One of these on each side of a toy dog turns the legs. It also serves as a wheel in a child's own builds. Measure outward from its inner face, which runs 0.5 mm off the block.

- Block wall: a recess of 9.2 mm with its floor at -1.7 mm, then a 7 mm bore to -4.4 mm. This bore is to carry the crank on that side. The gearbox starts at -6.6 mm.
- Shaft: 2.5 mm square steel, its corners knurled where the disc grips it, to end at 4.8 mm. It is pressed in and sets the end play.
- Crank pin: a rivet 12 mm off the axis. It needs a 7 mm hole with a 9.2 x 2 mm recess in each face of a 5.9 mm plate. The leg runs at 6.2 mm.
- It must always be possible to set the two sides' pins half a turn apart, however the pieces go onto the shaft.
- A tyre seats in a groove 1.8 mm wide, measured before its edges are rounded.
- Torque up to 0.077 N m, 68 rpm. Nothing else lies within 21 mm of the axis.
- 40,000 a year.

A disc pressed on out of phase would stop the dog walking. This one has four pin holes at 90 degrees, matched to the square shaft, so in any position one hole lies half a turn from the other side's pin. The child still has to pick that hole.

It is acetal, because its own hub is the bearing journal: 6.8 mm across in the 7 mm bore. A flange of 8.6 mm on the hub stops 0.3 mm from the recess's floor and takes side thrust. The square hole is blind, 10.8 mm deep and 0.05 mm tight, so the shaft bottoms and fixes that gap. Its mouth flares to start the shaft.

The diameter is 36 mm. The pin holes' recesses reach out to 16.7 mm, which leaves 1.3 mm of rim. The tyre's groove is 1.1 mm deep and lies at mid-thickness, where the holes are only 7 mm wide, so 1.4 mm of wall remains straight behind it. The thinnest wall is 0.7 mm, between the groove's flank and the edge of each recess's floor. Eight pockets from the inner face core out the middle and leave a 1.1 mm skin outside. Four 4 mm holes lie between the pin holes.

CAD program (CadQuery, mm):

```python
"""Crank disc. The kit's pulley, with a hub that runs in the case's wall; z = 0 faces the block."""

import math
import cadquery as cq

PITCH = 12
THICK = 5.9
EDGE_R = 0.4
HOLE = 7
RECESS_D = 9.2  # at its floor
RECESS = 2  # in each face; it hides a rivet's flange, its barb, or a neighbour's head
RECESS_DRAFT = 3
SMALL_HOLE = 4
SMALL_CHAMFER = 0.3
DRAFT = 1
WALL_DRAFT = 0.5  # deep walls and cores
RUN = 0.3  # between links that pass each other
LEAD_IN = 0.3
DISC_D = 36
DISC_GROOVE_W, DISC_GROOVE_DEPTH = 1.8, 1.1  # for a tyre
DISC_FLOOR = 1.1  # under the shaft's hole and the pockets
DISC_POCKETS = ((3.8, 6.9, 45), (1.8, 5.4, 0))  # two rings of four core it out from behind: diameter, radius and angle
SHANK_RUNNING = HOLE - 0.2
DUMMY = 1.2  # depth of the recess in the block's wall, round the hub
SHAFT_AF = 2.5
SHAFT_R = 0.3
SHAFT_PRESS = 0.05  # in the discs; there the shaft's corners are knurled, which isn't drawn
HUB_JOURNAL, HUB_FLANGE_D = 4.6, 8.6  # the journal's length from the flange, and the flange's diameter
HUB_MOUTH = 4  # so much of its square hole has draft
CRANK = PITCH
DISC_GAP = 0.5  # to the case; it keeps a raised front leg clear of the cheek
HUB_FLANGE = DUMMY + DISC_GAP - RUN


def slope(length, angle=WALL_DRAFT):
    return length * math.tan(math.radians(angle))


def turned(*points):
    """The body of revolution about z of an outline of (radius, z)."""
    return cq.Workplane("XZ").polyline(points).close().revolve(360, (0, 0, 0), (0, 1, 0))


def rivet_hole():
    """Cutter for the kit's hole in a plate that lies on z = 0."""
    r, floor = HOLE / 2, RECESS_D / 2
    mouth = floor + slope(RECESS, RECESS_DRAFT)
    return turned((0, 0), (mouth, 0), (floor, RECESS), (r, RECESS),
                  (r, THICK - RECESS), (floor, THICK - RECESS), (mouth, THICK), (0, THICK))


def small_hole():
    """Cutter for the small hole, which has draft from both faces."""
    r, c = SMALL_HOLE / 2 + slope(THICK / 2, DRAFT), SMALL_CHAMFER
    return turned((0, 0), (r + c, 0), (r, c), (SMALL_HOLE / 2, THICK / 2), (r, THICK - c), (r + c, THICK), (0, THICK))


DISC_HOLES = [(CRANK, 0), (0, CRANK), (-CRANK, 0), (0, -CRANK)]


def square(across_flats):
    return cq.Sketch().rect(across_flats, across_flats).vertices().fillet(SHAFT_R).reset()


def flare(*sections):
    """Cutter that opens a square hole out through these sizes across flats, each at its z."""
    outlines = [square(across_flats).moved(cq.Location(cq.Vector(0, 0, z))) for across_flats, z in sections]
    return cq.Workplane("XY").placeSketch(*outlines).loft(ruled=True)


r, mid = DISC_D / 2, THICK / 2
journal, start, seat = SHANK_RUNNING / 2, -HUB_FLANGE - HUB_JOURNAL, SHAFT_AF - SHAFT_PRESS

disc = turned((0, 0), (r, 0), (r, mid - DISC_GROOVE_W / 2), (r - DISC_GROOVE_DEPTH, mid - DISC_GROOVE_W / 6),
              (r - DISC_GROOVE_DEPTH, mid + DISC_GROOVE_W / 6), (r, mid + DISC_GROOVE_W / 2), (r, THICK), (0, THICK))
disc = disc.edges(cq.selectors.RadiusNthSelector(-1)).fillet(1.5 * EDGE_R)

rivet_cutter, small_cutter = rivet_hole().val(), small_hole().val()
disc = disc.cut(cq.Workplane("XY").pushPoints(DISC_HOLES).eachpoint(lambda loc: rivet_cutter.moved(loc)))
disc = disc.cut(cq.Workplane("XY").polarArray(CRANK, 45, 360, 4).eachpoint(lambda loc: small_cutter.moved(loc)))

hub = turned((0, 0), (0, start), (journal - LEAD_IN, start), (journal, start + LEAD_IN), (journal, -HUB_FLANGE),
             (HUB_FLANGE_D / 2, -HUB_FLANGE), (HUB_FLANGE_D / 2, 0))
disc = disc.union(hub)

disc = disc.cut(
    cq.Workplane("XY", origin=(0, 0, start)).placeSketch(square(seat)).extrude(THICK - DISC_FLOOR - start)
)
disc = disc.cut(
    flare((seat + 2 * LEAD_IN, start), (seat + 2 * slope(HUB_MOUTH), start + 2 * LEAD_IN), (seat, start + HUB_MOUTH))
)

for diameter, radius, angle in DISC_POCKETS:
    disc = disc.cut(
        cq.Workplane("XY")
        .polarArray(radius, angle, 360, 4)
        .circle(diameter / 2)
        .extrude(THICK - DISC_FLOOR, taper=DRAFT)
    )

result = disc
```
